- Carries one transport wheel at the foot end of a home therapy machine. The machine stands on its base and is tipped onto two wheels to be moved.
- Datum: the mouth of a level sleeve in the base, bored 16.2 mm and 68 mm deep, where it opens into a tube of 29.6 mm bore. A hand-turned M8 stud presses into the bore 61 mm inside the mouth.
- Wheel axis: 61 mm beyond the mouth and 44 mm above the bore's axis, square to it.
- Inboard, an 18 mm axle bar ends 6.5 mm from the bore's axis and is tapped M6. Outboard sit an 18 mm washer and the wheel; one M6 bolt runs through everything.
- Load: 250 N in any direction across the wheel axis, when one wheel hits a step.
- Must pull out for packing.
- 2,000 a year, used indoors and wiped with disinfectant.

The sleeve takes a 16 mm round and the wheel sits higher, so one bent bar does the job without a weld. I use solid 6061-T6. The wheel axis is 75 mm from the sleeve's mouth, so 250 N gives 18.8 N m, or 47 MPa in a 16 mm bar.

The bar bends 40° at a 24 mm centreline radius, and the bend starts just outside the mouth, so the whole bore holds straight bar. That radius is tight for hard 6061. The bar is bent soft and heat-treated afterwards, and the first bends need checking for cracks. The inner end runs 4 mm past the bore, well beyond the stud.

At the wheel, two milled flats leave 13 mm of thickness, which gives the axle bar and the washer square seats. A 6.6 mm cross hole clears the M6 bolt. The bar is anodised after machining.

The part in build123d (millimetres):

```python
"""Wheel strut. The origin is the centre of the bar's inner end, 72 mm inside the sleeve's mouth; +X runs out along the bore, +Z is up.
BASE_Z, STRUT_START, STRUT_KNEE and WHEEL are measured from the machine's own origin."""

from collections import namedtuple
from math import cos, radians, sin, tan
from build123d import *

SIDES = (-1, 1)
Y = Vector(0, 1, 0)
Z = Vector(0, 0, 1)
UP = (Align.CENTER, Align.CENTER, Align.MIN)
PITCH = {2: 0.4, 3: 0.5, 4: 0.7, 5: 0.8, 6: 1, 8: 1.25, 12: 1.5}
BASE_Z = 20
ROD_D = 16
ROD_FLAT = 6.5
ROD_FLAT_L = 24
ROD_NOSE = 9
STRUT_START, STRUT_KNEE, STRUT_ANGLE, STRUT_REACH, STRUT_R = 722, 803, 40, 68, 24


def way(angle):
    """The direction that rises by angle from +X."""
    return Vector(cos(radians(angle)), 0, sin(radians(angle)))


def polar(r, angle):
    return r * cos(radians(angle)), r * sin(radians(angle))


def frame(origin, angle):
    return Plane(origin, x_dir=way(angle), z_dir=way(angle + 90))


def at(origin, z=Z, x=None):
    return Plane(origin, x_dir=x, z_dir=z).location


WHEEL = Vector(STRUT_KNEE, 0, BASE_Z) + way(STRUT_ANGLE) * STRUT_REACH
Bore = namedtuple("Bore", "at along d depth kind mouth", defaults=("drill", 0))  # kind: drill, ream, tap or tap through


def cut_bores(bores):
    """Holes in the part being built. A blind thread has its core hole three pitches deeper."""
    for bore in bores:
        with Locations(at(bore.at, bore.along)):
            Cylinder(bore.d / 2, bore.depth, align=UP, mode=Mode.SUBTRACT)
            if bore.kind == "tap":
                Cylinder((bore.d - PITCH[bore.d]) / 2, bore.depth + 3 * PITCH[bore.d], align=UP, mode=Mode.SUBTRACT)
            if bore.mouth:
                Cone(bore.mouth / 2, bore.d / 2, (bore.mouth - bore.d) / 2, align=UP, mode=Mode.SUBTRACT)


def walk(start, heading, moves, aside=0):
    """Corner points and arcs' middles of a strip's line. A move is a length, or (radius, angle) to the left."""
    here, steps = Vector(start), []
    for move in moves:
        left = lambda angle: Vector(polar(1, angle + 90))
        if isinstance(move, tuple):
            radius = move[0] if move[1] > 0 else -move[0]
            centre = here + left(heading) * radius
            steps.append([centre - left(heading + move[1] * k / 2) * (radius - aside) for k in range(3)])
            heading += move[1]
            here = centre - left(heading) * radius
        else:
            there = here + Vector(polar(move, heading))
            steps.append([here + left(heading) * aside, there + left(heading) * aside])
            here = there
    return steps


def trace(steps):
    for step in steps:
        points = [(point.X, point.Y) for point in step]
        Line(*points) if len(points) == 2 else ThreePointArc(*points)


def bent_rod(d, wall, moves):
    """A rod or tube that starts along +X and bends toward +Z."""
    with BuildPart() as rod:
        with BuildLine(Plane.XZ) as path:
            trace(walk((0, 0), 0, moves))
        with BuildSketch(Plane.YZ):
            Circle(d / 2)
            if wall:
                Circle(d / 2 - wall, mode=Mode.SUBTRACT)
        sweep(path=Wire(path.line.edges()))
    return rod.part


def flats(place, nose=ROD_NOSE):
    """Two flats on the end of a round rod, about the cross hole at place; the rod runs toward its +X."""
    length = ROD_FLAT_L - ROD_NOSE + nose + 2
    with Locations(place):
        with Locations(*[(ROD_FLAT_L - ROD_NOSE - length / 2, side * (ROD_FLAT + 2), 0) for side in SIDES]):
            Box(length, 4, ROD_D + 2, mode=Mode.SUBTRACT)


def bend_moves(first, radius, angle, second):
    """Straight, arc and straight, from the lengths to the corner."""
    tangent = radius * tan(radians(angle / 2))
    return [first - tangent, (radius, angle), second - tangent]


STRUT_MOVES = bend_moves(STRUT_KNEE - STRUT_START, STRUT_R, STRUT_ANGLE, STRUT_REACH + ROD_NOSE)
STRUT_EYE = WHEEL - Vector(STRUT_START, 0, BASE_Z)
STRUT_BORES = [Bore(STRUT_EYE - Y * ROD_D / 2, Y, 6.6, ROD_D)]

with BuildPart() as strut:
    add(bent_rod(ROD_D, 0, STRUT_MOVES))
    flats(frame(STRUT_EYE, STRUT_ANGLE + 180).location)
    cut_bores(STRUT_BORES)

result = strut.part
```
